- Main length of the front girder in a panel gantry's bridge; a carriage rolls along its top.
- Datum: x = 0 at the bridge's middle, z = 0 at the girder's underside.
- A shorter length joins it at x = −2,000. An end plate closes it at x = 3,994.
- It rests on a leg from x = 3,750 outward; the clear span of the whole girder is 7,500 mm.
- A 60 mm wide rail seat runs along the middle of its top. A cross tie, 200 wide and 280 high, meets its inner side at x = 3,900.
- Load: 1.75 kN rolling anywhere. Sag from it: under 1 mm.
- A belt anchor on top at x = 3,885 pulls 4.6 kN toward the middle, 175 mm above the girder.
- Room: 280 wide, 350 high.
- Stock comes in 6 m lengths. Dry, dusty hall. 30 a year.

Sag decides the section. For 1.75 kN at mid-span, a 200 × 300 × 8 rectangular tube has I = 95 × 10⁶ mm⁴ and sags 1,750 × 7,500³ / (48 × 210,000 × 95 × 10⁶) = 0.8 mm. A 200 mm square tube of the same wall would sag 2.0 mm, so the height is worth having. Stress is no issue: the rolling load alone gives about 5 N/mm².

S235 tube is cheap and welds well to the tie, the seat and the end plate. At 30 a year it only needs sawing and one drilled hole. The piece is 5,994 mm long, so it comes out of one 6 m length. The joint at x = −2,000 also lies away from mid-span; a load standing over it gives 72% of the greatest bending moment.

The belt anchor bends the girder by 4.6 kN × 0.325 m = 1.5 kN m, another 2 N/mm². The 200 mm top leaves 54 mm of flat on each side of the rail seat for welding. Nothing is bolted to this length; its one hole is a vent. The end plates and the welded joint seal the girder, and without a vent, air heated by the last weld would blow out through the seam. The 8 mm hole goes through the underside at x = 3,000, 750 mm clear of the leg, and is drilled before the girder is welded shut.

The model, in OpenSCAD:

```openscad
// Front beam.

$fn = 96;

BRIDGE_L = 8000;
BEAM_W = 200;
BEAM_H = 300;
BEAM_WALL = 8;
BEAM_R = 16;
END_T = 6;
SPLICE_X = -2000; // tube comes 6 m long, so each beam has a butt weld, ground flush
VENT_D = 8;
VENT_X = 3000; // drilled before the girder is welded shut, to let out the heated air

length = BRIDGE_L / 2 - END_T - SPLICE_X;
eps = 0.01;

module rounded_rectangle(w, h, r) {
    offset(r = r)
        square([w - 2 * r, h - 2 * r], center = true);
}

module tube_section(w, h, wall, r) {
    difference() {
        rounded_rectangle(w, h, r);
        rounded_rectangle(w - 2 * wall, h - 2 * wall, r - wall);
    }
}

difference() {
    translate([SPLICE_X, 0, BEAM_H / 2])
        rotate([90, 0, 90])
            linear_extrude(height = length)
                tube_section(BEAM_W, BEAM_H, BEAM_WALL, BEAM_R);

    translate([VENT_X, 0, -eps])
        cylinder(d = VENT_D, h = BEAM_WALL + 2 * eps);
}
```
